An arc chute covers the contacts of each contactor pole. The arc is driven forward and up by a magnetic field, and must be squeezed, cooled and let out. This is the right half; its partner meets it on the pole's middle plane.

Datum: x from that plane, y from the frame's centre line (rear positive), z from its top face.

- Contacts: 16 wide, meeting at y -69, z 48.5. The moving one rises 11 mm and enters from behind.
- Steel plate beside the chute: inner face at x 15.2.
- Hinge: M4 screw across at y -103, z 47.5, drawn up lightly against the plate so that the opened chute stays put.
- Upper M4 screw at y -12, z 117.5 joins the halves.
- It rests on a block at z 36.5, from y -56 to -38.
- Height limit z 142. 380 V, 160 A, frequent inching.
- The mould has no side cores.

The wall faces the arc itself, so the material is arc-resistant BMC, a glass-filled polyester, pressed in a hot mould. The mould parts on the pole's middle plane, and a single core forms the whole inside.

Round the contacts is a chamber 11.8 deep, which leaves 3.8 mm beside the moving contact and a 3.2 mm outer wall. Ahead and above, it narrows to a slot 2.25 deep, so the closed pair has a slot 4.5 wide. The slot is about 15 mm long from chamber to open edge. There the arc is pressed between cool walls, and the gas leaves.

The body is 15 deep. Only a 10 mm boss round the hinge reaches x 15.2, so the drag acts there and the rest swings clear. The crown round the upper screw is just 9 deep. Apart from that low boss, the faces along the mould's opening have draft.

The part in CadQuery (millimetres):

```python
"""Right chute half."""

from math import radians, sin, tan
import cadquery as cq

DRAFT = 1
BASE_T = 4
STRIP_T = 6
EYE = (-89, 22)  # axis of the blowout core
HORN_R = 17.5
DECK_MID = EYE[1] + HORN_R
DECK_Z = DECK_MID + STRIP_T / 2
BLOCK_Y = (-56, -38)
BLOCK_Z = BASE_T + STRIP_T
BLOCK_H = DECK_Z - STRIP_T - BLOCK_Z
PLATE_GAP = 30.4
HINGE = (-103, 47.5)
HINGE_BOSS_D = 10
CHUTE_HALF, FIN_HALF, CROWN_HALF, SLOT_HALF, CHAMBER_HALF = 15, 7, 9, 2.25, 11.8
LEDGE_Z, SLOT_Z, CROWN_Y, MOUTH_Z = 54, 72, -28, 42.5
CHUTE = [(-109, 32, 10), (-114.5, 124, 50), (-3, 130.5, 12), (-3, 56, 10), (-34, BLOCK_Z + BLOCK_H, 6), (BLOCK_Y[0] - 2, BLOCK_Z + BLOCK_H, 20), (-85, 32, 20)]
SHOULDER_ROOT = [(-108, 50), (-107, 120, 45), (-30, 124, 12), (2, 103), (2, 20), (-108, 20)]
SHOULDER_TOP = [(-107.5, 50), (-78, 117, 24), (-30, 119, 12), (1, 100), (1, 21), (-107.5, 21)]
CHAMBER_ROOT = [(-120, 20), (-120, MOUTH_Z), (-96, MOUTH_Z), (-97, 113, 38), (-30, 114, 12), (8, 109), (8, 20)]
CHAMBER_TOP = [(-119, 21), (-119, MOUTH_Z - 0.3), (-95.5, MOUTH_Z - 0.3), (-73, 110, 20), (-31, 112, 12), (7, 90), (7, 21)]
CATCH = (-12, 117.5)


def outline(x, corners):
    """A closed wire at x from its corners (y, z) or (y, z, radius)."""
    points = [cq.Vector(*c[:2]) for c in corners]
    wire = cq.Workplane("YZ", origin=(x, 0, 0))
    for i, (corner, p) in enumerate(zip(corners, points)):
        back = (points[i - 1] - p).normalized()
        on = (points[(i + 1) % len(points)] - p).normalized()
        r = sum(corner[2:])
        half = back.getAngle(on) / 2
        start = p + back * (r / tan(half))
        wire = wire.lineTo(start.x, start.y) if i else wire.moveTo(start.x, start.y)
        if r:
            middle = p + (back + on).normalized() * (r / sin(half) - r)
            end = p + on * (r / tan(half))
            wire = wire.threePointArc((middle.x, middle.y), (end.x, end.y))
    return wire.close()


def oblong(x, a, b):
    """A rectangle at x between the limits a and b."""
    return (
        cq.Workplane("YZ", origin=(x, 0, 0))
        .moveTo(a[0], b[0])
        .rect(a[1] - a[0], b[1] - b[0], centered=False)
    )


def ruled_loft(start, root, end, top):
    """A ruled solid between two outlines."""
    wires = [outline(start, root).val(), outline(end, top).val()]
    return cq.Workplane(obj=cq.Solid.makeLoft(wires, True))


def cored(spot, diameter, depth):
    """A moulded hole that widens from the middle plane outward."""
    top_r = diameter / 2 + depth * tan(radians(0.6 * DRAFT))
    return cq.Workplane(
        obj=cq.Solid.makeCone(diameter / 2, top_r, depth, cq.Vector(0, *spot), cq.Vector(1, 0, 0))
    )


def chute_room():
    """The chamber round the contacts, and the narrow slot that it leads into."""
    chamber = ruled_loft(0, CHAMBER_ROOT, CHAMBER_HALF, CHAMBER_TOP)
    slot = oblong(0, (-120, CROWN_Y), (SLOT_Z, 140)).extrude(SLOT_HALF, taper=DRAFT)
    return chamber.union(slot)


room = chute_room()
shoulder = ruled_loft(FIN_HALF, SHOULDER_ROOT, CHUTE_HALF, SHOULDER_TOP)
ledge = oblong(FIN_HALF, (-119, -90), (25, LEDGE_Z)).extrude(CHUTE_HALF - FIN_HALF, taper=DRAFT)
crown = oblong(FIN_HALF, (CROWN_Y, 4), (95, 139)).extrude(CROWN_HALF - FIN_HALF, taper=DRAFT)
chute = outline(0, CHUTE).extrude(CHUTE_HALF + 1, taper=DRAFT)

# a wave washer presses the pole plate on this boss, so the chute stays open
boss = (
    cq.Workplane("YZ", origin=(CHUTE_HALF, 0, 0))
    .moveTo(*HINGE)
    .circle(HINGE_BOSS_D / 2)
    .extrude((PLATE_GAP - 2 * CHUTE_HALF) / 2, both=True)
)

result = (
    oblong(0, (-120, 5), (15, 140))
    .extrude(FIN_HALF)
    .union(shoulder)
    .union(ledge)
    .union(crown)
    .intersect(chute)
    .cut(room)
    .union(boss)
    .cut(cored(HINGE, 4.3, PLATE_GAP))
    .cut(cored(CATCH, 4.3, CHUTE_HALF))
)
```
